- This member ties the two front posts of a furnace cabinet together and carries a sill plate.
- Posts: 40 mm square steel tube with 3 mm wall. Their inner faces are 1,292 mm apart.
- Datum: the middle of the span, at 463 mm above the floor. The member is centred on that height, and its front is flush with the posts' fronts.
- The sill is 1.5 mm sheet of about 2 kg. Three M5 button screws, 10 mm long, hold it from the front, at 0 and ±635 mm from the middle and 11 mm above the datum.
- The back must offer a flat face for stick-on cable mounts.
- Nobody can reach inside once the frame is welded. Indoors, dry.
- Yearly need: 20.

The load is small, so the screws decide the wall. The tube is closed once it is welded in, and no nut can be held behind the sill. The threads therefore have to be in the wall itself: 3 mm gives an M5 screw nearly four pitches, where 2 mm would give two and a half.

I use 40 × 40 × 3 mm square tube in S235, the same section as the posts, so that it welds flush at both ends and gives the cable mounts a flat back. It is sawn to 1,292 mm.

The three holes go through the front wall only. They are 9 mm below the upper edge, clear of the tube's 4 mm corner radius. Powder coating follows with the whole frame, with the threads masked.

The model, in OpenSCAD:

```openscad
// Low rail.

$fn = 96;

FURNACE_L = 1372;
DEPTH = 508;
FACE = DEPTH / 2;
MID_X = FURNACE_L / 2;
SKIN = 1.5;
BAR = 40;
BAR_R = 4;
FRAME_WALL = 3;
RAIL_Y = FACE - BAR / 2;
BAY_L = FURNACE_L - 2 * BAR;
BOX_TOP = 483;
LOW_Z = BOX_TOP - BAR / 2;
SILL_Z = 459;
eps = 0.1;

function spread(first, last, count) =
    [for (k = [0 : count - 1]) first + (last - first) * k / (count - 1)];

LOW_RAIL_AT = [MID_X, -RAIL_Y, LOW_Z];
LIP_XS = spread(BAR + 11, FURNACE_L - BAR - 11, 3);
SILL_SEATS = [for (x = LIP_XS) [x, -FACE - SKIN, SILL_Z + 15]];

module rounded_square(size, r) {
    offset(r = r) square(size - 2 * r, center = true);
}

// Holes under the screws, whose heads look to the front, in the piece that stands at this place.
// Tapped holes have the thread's diameter.
module drill(place, screws, d, depth = 12) {
    for (screw = screws)
        translate(screw - place)
            rotate([90, 0, 0])
                translate([0, 0, -depth])
                    cylinder(d = d, h = depth);
}

// Square tube along x, tapped M5 under the screws.
module square_tube(length, wall, place, screws) {
    difference() {
        rotate([90, 0, 90])
            linear_extrude(length, center = true)
                rounded_square(BAR, BAR_R);
        rotate([90, 0, 90])
            linear_extrude(length + 2 * eps, center = true)
                rounded_square(BAR - 2 * wall, BAR_R - wall);
        drill(place, screws, 5, 20);
    }
}

module low_rail() {
    square_tube(BAY_L, FRAME_WALL, LOW_RAIL_AT, SILL_SEATS);
}

low_rail();
```
